In a robot with two stacked bays, goods in the upper one must not slide out when it brakes, and a guest at one bay should not reach into the other. A fixed part at the upper bay's mouth does both.

Datum: the front wall's face and the lower edge of the mouth.

- Mouth: 279 mm wide, 245 mm high. A box 200 mm high must still go in.
- Three 3.5 mm screws in the wall, 15 mm below the edge, at x = -65, 0 and 65.
- A door's crossbar sweeps up and down in front. Its inner face is 42 mm ahead of the wall out to x = ±141, then runs back at 45°. Screw heads stand 3.5 mm proud of that face at x = ±110.
- The lower door's top edge sweeps past too. It is cut out round the ledge, to x = ±143 at the front and ±146 near the wall.
- Goods of 5 kg, braked at 1.35 m/s²; a hand or bag resting on it with 50 N.
- Visible, touched, wiped wet.
- Quantity: 2,000 a year.

Braking pushes 5 kg forward with only 7 N, so a low lip is enough. The 50 N of a resting hand is the real load. One strip of 2 mm 5052-H32, bent twice, gives flange, ledge and lip, and is powder coated because it is touched.

The ledge is level with the mouth's edge and reaches 36 mm forward, leaving 6 mm to the crossbar and 2.5 mm to its screw heads. Its width is 278 mm. At the corners, where the crossbar turns back at 45°, about 5 mm remain, and as much beside them to the cut-out in the lower door's top.

The lip rises 12 mm. Above it 233 mm stay open, so a 200 mm box passes with room for fingers. Its upper corners are rounded to 4 mm for hands.

The flange hangs 22 mm down the wall and takes the three screws. A hand loads only part of the width: with 50 N at the lip over 80 mm, the bend above the flange sees 50 × 35 / (80 × 2² / 6) = 33 MPa, far below the 160 MPa or so at which 5052-H32 yields.

The model, in FreeCAD:

```python
"""Apron. A lipped ledge at the upper bay's mouth, inside the crossbars' sweep. It parts the two bays, and keeps goods from sliding out.

Drawn where it stands in the robot: the wall's front face is y = -160, the mouth's lower edge is z = 642.5, and -y is forward."""

import FreeCAD as App
import Part
from FreeCAD import Vector

THIN_WALL = 2.5
JAMB_Y = -160
SHEET_T = 2
LINER_H = 256
LINER_Z = (407, 762)
LINER_SCREW_Z = 134.5
FOOT_SCREW_X = (-65, 0, 65)
APRON_W, APRON_Y, APRON_LIP, APRON_FLANGE = 278, -196, 12, 22
BAY_LIP = 6
Y = Vector(0, 1, 0)


def holes(shape, points, way, d, depth):
    """Cut round holes that run this way from each point."""
    return shape.cut([Part.makeCylinder(d / 2, depth, p, way) for p in points])


def outline(points):
    """A polygon."""
    return Part.Face(Part.makePolygon(points + points[:1]))


APRON_Z = LINER_Z[1] - LINER_H / 2 + THIN_WALL + BAY_LIP

bottom, top = APRON_Z - APRON_FLANGE, APRON_Z + APRON_LIP
section = [
    (JAMB_Y, bottom),
    (JAMB_Y, APRON_Z),
    (APRON_Y + SHEET_T, APRON_Z),
    (APRON_Y + SHEET_T, top),
    (APRON_Y, top),
    (APRON_Y, APRON_Z - SHEET_T),
    (JAMB_Y - SHEET_T, APRON_Z - SHEET_T),
    (JAMB_Y - SHEET_T, bottom),
]
apron = outline([Vector(-APRON_W / 2, y, z) for y, z in section]).extrude(Vector(APRON_W, 0, 0))

# The folds have an inside radius of one thickness.
for (y, z), radius in (
    (section[1], 2 * SHEET_T),
    (section[6], SHEET_T),
    (section[2], SHEET_T),
    (section[5], 2 * SHEET_T),
):
    fold = [e for e in apron.Edges if e.CenterOfMass.distanceToPoint(Vector(0, y, z)) < 1e-3]
    apron = apron.makeFillet(radius, fold)

# The lip's upper corners
corners = [e for e in apron.Edges if abs(e.CenterOfMass.z - top) < 1e-3 and abs(e.CenterOfMass.x) > 1]
apron = apron.makeFillet(4, corners)

apron = holes(apron, [Vector(x, JAMB_Y, LINER_Z[1] - LINER_SCREW_Z) for x in FOOT_SCREW_X], -Y, 3.9, SHEET_T)

result = apron
Part.show(result)
```
